Below the robot's side panels runs a sill, which also carries panel and wheel arch. This one goes behind the left wheel and, turned round, before the right one.

Datums: x from the robot's middle, y back from the wheel's axis, z from the ground.
- Floor plate: top at z 29, M4 threads at x 366, y 150, 204 and 290.
- Bosses for 4.2 mm screws, driven from inside: faces at x 380, z 86 and 128; the arch's at y 136, the panel's at 175 and 360.
- Panel: outer face at x 404, lower edge at z 68.
- Caster: needs a radius of 67 round x 295, y 385.
- Towing thread M12, only behind the left wheel: end face at x 400, y 180, z 49. An eye must go in from outside.

Keep within x 408 and y 121 to 398. It bears the panels' weight and light knocks. Number: 2,000 a year.

One folded sheet can be floor flange, visible sill and panel carrier at once. I use 3 mm 5052 aluminium, which folds well at a tight radius, laser-cut, bent three times and powder coated.

From the floor, a foot runs out to x 404, level with the panel's skin. The face rises to z 67.5, half a millimetre under the panel. A shelf goes back in, and an upright climbs to 140 with its outer side at x 380, where the bosses bear. Six 5 mm holes there take the tapping screws, so none shows outside.

The foot's 5.5 mm holes give the M4 screws room to set the panel's gaps. From y 325 on, the foot is cut back to x 372 to clear the caster.

An 18 mm hole at y 180, z 49 lets the towing eye through; the face stands 1 mm off the thread's end, so towing doesn't load the sheet as long as the eye seats on that end. A common M12 lifting eye can't: its 30 mm collar would clamp the sheet. It needs a steel sleeve under the collar, 16 mm outside, 13 inside and 6 long, which passes the hole and stands 2 mm out of it. A second 18 mm hole is at y 260.

Both holes end 3.5 mm from the upper bend, and folding would pull them out of round. So they are laser-cut at 12 mm, which leaves 6.5, and opened to 18 after the last bend.

The model, in build123d:

```python
"""Sill."""

import functools
from build123d import *

CLEARANCE = 25  # under the floor plate
SKIN_PLAN = (404, 558, 750, 110)  # the panels in plan: half width, half length, radius of the ends, radius of the corners
SEAM = 0.5
SKIN_Z = 68
PANEL_BOSS_Y, PANEL_BOSS_Z, PANEL_SEAT_X = (175, 360), (86, 128), 380
ARCH_EAR_Y = 136
SILL_T, SILL_Y, SILL_FOOT_X, SILL_UPRIGHT_TOP = 3, (123, 394), (350, 372), 140
SILL_HOLE_Y, SILL_HOLE_Z, SILL_HOLE_D = (180, 260), 49, 18
SILL_FOOT_END, SILL_SCREW_X, SILL_SCREW_Y = 325, 366, (150, 204, 290)
FLOOR_T = 4
FLOOR_TOP = CLEARANCE + FLOOR_T
CLEAR = {3: 3.4, 4: 4.5, 5: 5.5, 6: 6.6, 8: 9, 10: 11, 12: 13.5}


def side_plane(x):
    """Sketches on it are drawn in y and z; it faces +x."""
    return Plane.YZ.offset(x)


def end_plane(y):
    """Sketches on it are drawn in x and z; it faces -y."""
    return Plane.XZ.offset(-y)


def folded(points, thickness, radius):
    """The section of a bent sheet, from its middle line."""
    with BuildLine() as middle:
        FilletPolyline(*points, radius=radius + thickness / 2)
    with BuildSketch() as section:
        for edge in middle.edges():
            trace(edge, thickness)
    return section.sketch


SILL_PATH = [(SILL_FOOT_X[0], FLOOR_TOP + SILL_T / 2), (SKIN_PLAN[0] - SILL_T / 2, FLOOR_TOP + SILL_T / 2), (SKIN_PLAN[0] - SILL_T / 2, SKIN_Z - SEAM - SILL_T / 2),
             (PANEL_SEAT_X - SILL_T / 2, SKIN_Z - SEAM - SILL_T / 2), (PANEL_SEAT_X - SILL_T / 2, SILL_UPRIGHT_TOP)]
SILL_UPRIGHT_HOLES = [(y, z) for y in (ARCH_EAR_Y, *PANEL_BOSS_Y) for z in PANEL_BOSS_Z]


@functools.cache
def sill_blank():
    with BuildPart() as sill:
        extrude(end_plane(SILL_Y[1]) * folded(SILL_PATH, SILL_T, SILL_T), SILL_Y[1] - SILL_Y[0], dir=(0, -1, 0))
        with Locations((SILL_FOOT_X[1], SILL_FOOT_END, FLOOR_TOP)):
            Box(40, 100, 10, align=(Align.MAX, Align.MIN, Align.CENTER), mode=Mode.SUBTRACT)  # room for the caster
        with Locations(side_plane(PANEL_SEAT_X)):
            with Locations(*SILL_UPRIGHT_HOLES):
                Cylinder(2.5, 10, mode=Mode.SUBTRACT)
        with Locations(*[(SILL_SCREW_X, y, FLOOR_TOP) for y in SILL_SCREW_Y]):
            Cylinder(CLEAR[5] / 2, 10, mode=Mode.SUBTRACT)
    return sill.part


@functools.cache
def make_sill():
    """Black sill behind the left wheel or before the right one; its upright carries panel and arch."""
    with BuildPart() as sill:
        add(sill_blank())
        with Locations(side_plane(SKIN_PLAN[0])):
            with Locations(*[(y, SILL_HOLE_Z) for y in SILL_HOLE_Y]):
                Cylinder(SILL_HOLE_D / 2, 10, mode=Mode.SUBTRACT)
    return sill.part


result = make_sill()
```
